- This plate is the base of a lift guide: a vertical post runs past its front on four rollers. One per machine, 40 a year.
- Datum: the plate's centre, x up, y sideways.
- Roller pins: 12 mm pilots with M10 studs at (±125, ±74). The rollers sit 1.2 mm off the pilots' axes, so turning the pins trims the tooth mesh and takes up the play.
- Pinion bearing hub: 62 mm spigot at (50, −80), five M6 screws on a 75 mm circle. Its distance to the rollers sets the tooth mesh.
- Supporting arm, behind: four M8 bolts at x = −180 and −60, y = ±25. Its flange lies flat on the plate from x = −205 to −35, y = ±50.
- Splash guard's hanger, behind: M8 bolts at (−175, ±106).
- Stop block, in front, at (39, 0): 12 mm dowel, M6 screws at y = ±19. It takes 6.3 kN along x.
- Cover supports: M6 screws at x = ±205, y = ±69 and ±115.
- The post's ridges run at y = ±50 and must be rinsed from behind.
- Worst moment into the arm: 311 N m, when the tool snags.

Everything bolts flat against one side or the other, so a laser-cut plate of 6061-T6 does the job, 430 x 270 x 12 mm. The outline, windows and clearance holes come from the laser. The hub's seat and the four pin seats are then bored in one set-up, because their spacing keeps the rollers in line, and the mesh within the 1.2 mm that the eccentric pins can trim.

The snag moment gives at most 311 / 0.12 = 2.6 kN on a pair of arm bolts. Threads through the full 12 mm carry that, and need no nuts behind the rollers.

The stop's 6.3 kN goes through the dowel, not the screws: 6,300 / (12 × 12) = 44 MPa on the plate.

Four slots of 46 x 12 mm lie along the ridges for rinsing. The upper two are at (158, ±43). At the same y the lower two would lie wholly under the arm's flange, so they are at (−158, ±58), where they clear the flange by 2 mm. They lie 2 mm outside the ridges, so the water must be aimed inward there, at about 30°. The rollers hide the top third of these two, which leaves some 30 mm of each open. The ends have four notches and two 12 mm eyes. The M6 threads for the cover supports have chamfered mouths on the back, where they lie open.

CAD program (CadQuery, mm):

```python
"""Lift plate."""

import math
import cadquery as cq

CLEAR = {3: 3.4, 4: 4.5, 5: 5.5, 6: 6.6, 8: 9, 10: 11, 12: 13.5}
EDGE_BREAK = 0.4
MODULE = 2
PINION_TEETH = 30
PINION_R = MODULE * PINION_TEETH / 2
RACK_HEIGHT = 12
RACK_BED = 40
TRUCK = (430, 270, 12)
ROLLER_X, ROLLER_Y = 125, 74
PIN_PILOT = (12, 8.5)
PINION_X, PINION_Y = 50, -(RACK_BED + RACK_HEIGHT - MODULE + PINION_R)
HUB_SPIGOT = 62
HUB_PCD = 75
GEARBOX_HOLES = [(HUB_PCD / 2 * math.cos(k * math.tau / 8), -HUB_PCD / 2 * math.sin(k * math.tau / 8)) for k in range(8)]
HUB_HOLES = GEARBOX_HOLES[:5]  # those whose screws come out past the post
BLOCK = (20, 76, 50)
BLOCK_Y = 92
BLOCK_SCREWS = 23
BLOCK_X = (TRUCK[0] - BLOCK[0]) / 2
WINDOW, WINDOW_AT, NOTCH, TONGUE_R, TONGUE_EYE = (46, 12), (158, 43), (26, 26), 12, (195, 12)
NOTCH_R = 2  # its outer corner
LOW_WINDOW_AT = (-158, 58)  # 2 clear of the arm's flange
OUTRIGGER_Z = 515
REAR_BOLTS = (25, 60)
LIFT_Z = 635
LIFT_BUFFER_Z = 674
STOP_PIN = (12, 24)
STOP_SCREWS = ((0, -19), (0, 19))
YOKE_BOLT = (106, 460)


def corners(x, y):
    return [(a * x, b * y) for a in (-1, 1) for b in (-1, 1)]


BLOCK_THREADS = [spot for side in (-1, 1) for spot in corners(BLOCK_X, BLOCK_Y + side * BLOCK_SCREWS)]
REAR_FLANGE_BOLTS = [(OUTRIGGER_Z - LIFT_Z + y, x) for x, y in corners(*REAR_BOLTS)]
YOKE_BOLTS = [(YOKE_BOLT[1] - LIFT_Z, side * YOKE_BOLT[0]) for side in (-1, 1)]
LIFT_STOP = (LIFT_BUFFER_Z - LIFT_Z, 0)

long, high, thick = TRUCK
notch_y = WINDOW_AT[1] - 4

notches = (
    cq.Workplane("XY")
    .pushPoints(corners(long / 2, notch_y))
    .slot2D(2 * NOTCH[0], NOTCH[1])
    .extrude(thick)
)
plate = (
    cq.Workplane("XY")
    .box(long, high, thick, centered=(True, True, False))
    .edges("|Z")
    .fillet(5)
    .cut(notches)
)
for side, radius in ((-1, TONGUE_R), (1, NOTCH_R)):
    corner_y = notch_y + side * NOTCH[1] / 2
    plate = (
        plate.edges("|Z")
        .filter(lambda e: abs(abs(e.Center().x) - long / 2) < 0.1 and abs(abs(e.Center().y) - corner_y) < 0.1)
        .fillet(radius)
    )

# the ridges are rinsed through these
windows = (
    cq.Workplane("XY")
    .pushPoints([(x, side * y) for x, y in (WINDOW_AT, LOW_WINDOW_AT) for side in (-1, 1)])
    .slot2D(*WINDOW)
    .extrude(thick)
)
plate = plate.cut(windows)

holes = [
    ([(-TONGUE_EYE[0], 0), (TONGUE_EYE[0], 0)], TONGUE_EYE[1]),
    ([(PINION_X, PINION_Y)], HUB_SPIGOT),
    ([(PINION_X + a, PINION_Y + b) for a, b in HUB_HOLES], CLEAR[6]),
    (corners(ROLLER_X, ROLLER_Y), PIN_PILOT[0]),
    (REAR_FLANGE_BOLTS + YOKE_BOLTS, 8),
    ([LIFT_STOP], STOP_PIN[0]),
    ([(LIFT_STOP[0] + x, LIFT_STOP[1] + y) for x, y in STOP_SCREWS], 6),
]
for spots, d in holes:
    plate = plate.faces(">Z").workplane(origin=(0, 0, 0)).pushPoints(spots).hole(d)

# their mouths lie open on the plate's back
plate = (
    plate.faces("<Z")
    .workplane(origin=(0, 0, 0))
    .pushPoints(BLOCK_THREADS)
    .cskHole(6, 6 + 2 * EDGE_BREAK, 90)
)

result = plate
```
